- A target for inductive switches at each end of a carriage's travel along a steel beam.
- Datum: the beam's top, and the centreline of the track.
- Switches: M12, flush, range 4 mm on steel, facing down 32 above the beam and 52 from the centreline.
- At one end two switches pass in line. The home switch must respond 40 mm before the end of travel, the limit switch 10 mm past it. The home switch sits 50 mm ahead of the limit switch.
- The carriage meets a rubber buffer 30 past the end; the buffer is 30 tall. The home switch must stay on until the buffer is flat.
- Free lane: from 30 to 75 off the centreline, between a moving striker and a rail seat. From 22.5 above the beam upward it ends at 70, where the carriage's guide blocks pass.
- The beam is weldable steel. Slag dust about.
- 24 a year.

Length comes from the home switch. It turns on 40 mm before the end of travel and may not turn off before the buffer is flat, 30 + 30 = 60 mm past it. That makes 100 mm. The limit switch, 50 mm behind, then trips 10 mm past the end on the same edge, so one block serves both.

Height is 30 mm, which leaves a 2 mm gap under switches that reach 4. Width is 20 mm: the 12 mm switch face has 4 mm to spare on each side, and the block keeps 12 mm from the striker, 13 mm from the rail seat and 8 mm from the passing guide blocks.

That is a piece of S235 flat bar with two saw cuts, welded to the beam. Steel gives the switch its full range. There are no slots to adjust, because the controller can store the exact home position.

CAD program (FreeCAD, mm):

```python
"""Switch dog. The origin is the middle of its underside, on the beam's top and 52 off the track's centreline; x runs along the beam."""

import FreeCAD as App
import Part
from FreeCAD import Vector

DOG = (100, 20, 30)

result = Part.makeBox(*DOG, Vector(-DOG[0] / 2, -DOG[1] / 2, 0))
Part.show(result)
```
